The left side of a welding cart needs closing, 150 times a year, over a welded frame 930 mm deep and 900 mm high whose 35 mm square posts have 3 mm corner radii. Measured from the frame's front bottom corner, back and up, the side must pass a mains inlet with a 50 mm body at (700, 126) and four M4 screws 60 mm apart, a 22 mm signal socket at (600, 424), and two cables in 40 mm grommets at (860, 174) and (480, 664). A pendant holder bolts on with three M6 screws at 586 mm up, 146.5, 222.5 and 298.5 mm back; it spreads over 245 × 210 mm and holds 1.3 kg about 170 mm out. A cable hanger takes two M6 screws at (673, 794) and (707, 794), and may be tugged down with 100 N, 85 mm out. The cart is used indoors and dry.

The frame carries the cart, so this wall only closes it and holds light items. The pendant's moment is 1.3 × 9.81 × 0.17 = 2.2 N m, spread by its holder. A flat sheet of 1.5 mm DC01 carries that; a tug on the cable hanger may dent it, which is to be tested.

I laser cut it with all its holes in one go, so they need no drilling jig. It is then stitch-welded to both posts and the top beam, and powder coated with the frame. The cut edges are brushed round first, because coating thins on a sharp edge.

- **Outline:** 924 × 900 mm. It stops 3 mm short of the frame at front and rear, where the posts' corners start to curve, so the sheet lies on flat metal.
- **Holes:** 52 mm for the inlet, 22.3 mm for the socket and 40 mm for the grommets; 4.5 mm and 6.6 mm for the screws.

The model, in CadQuery:

```python
"""Left wall. x runs back from the frame's front, y up from the ground, and z into the cart; the frame's bottom is at y = 136."""

import cadquery as cq

DEPTH = 930
HEIGHT = 900
CASTOR = 125
CASTOR_PAD = 8
FLOOR_T = 3
SKIN = 1.5
DECK = CASTOR + CASTOR_PAD + FLOOR_T
TUBE_CORNER = 3
HOOK_PLATE = (100, 630, 345, 840)
HANGER_AT = (690, 900)
BUSH = 20                                       # radius of the holes that cables pass
CLEAR = {2.5: 2.9, 3: 3.4, 4: 4.5, 5: 5.5, 6: 6.6, 8: 9}

CORD_GRIPS = [(860, 310), (480, 800)]
INLET_AT = (700, 262)
INLET_SCREWS = [(x, y) for x in (-30, 30) for y in (-30, 30)]
INTERLOCK_AT = (600, 560)
HOOK_SCREWS = [((HOOK_PLATE[0] + HOOK_PLATE[2]) / 2 + y, 722) for y in (-76, 0, 76)]
HANGER_SCREWS = [(HANGER_AT[0] + y, HANGER_AT[1] + 30) for y in (-17, 17)]

result = (
    cq.Workplane("XY", origin=(TUBE_CORNER, DECK, 0))
    .box(DEPTH - 2 * TUBE_CORNER, HEIGHT, SKIN, centered=False)
    .faces(">Z")
    .workplane(origin=(0, 0, 0))
    .pushPoints(CORD_GRIPS)
    .hole(2 * BUSH)
    .pushPoints([INLET_AT])
    .hole(2 * 26)
    .pushPoints([INTERLOCK_AT])
    .hole(2 * 11.15)
    .pushPoints([(INLET_AT[0] + u, INLET_AT[1] + v) for u, v in INLET_SCREWS])
    .hole(CLEAR[4])
    .pushPoints(HOOK_SCREWS + HANGER_SCREWS)
    .hole(CLEAR[6])
)
```
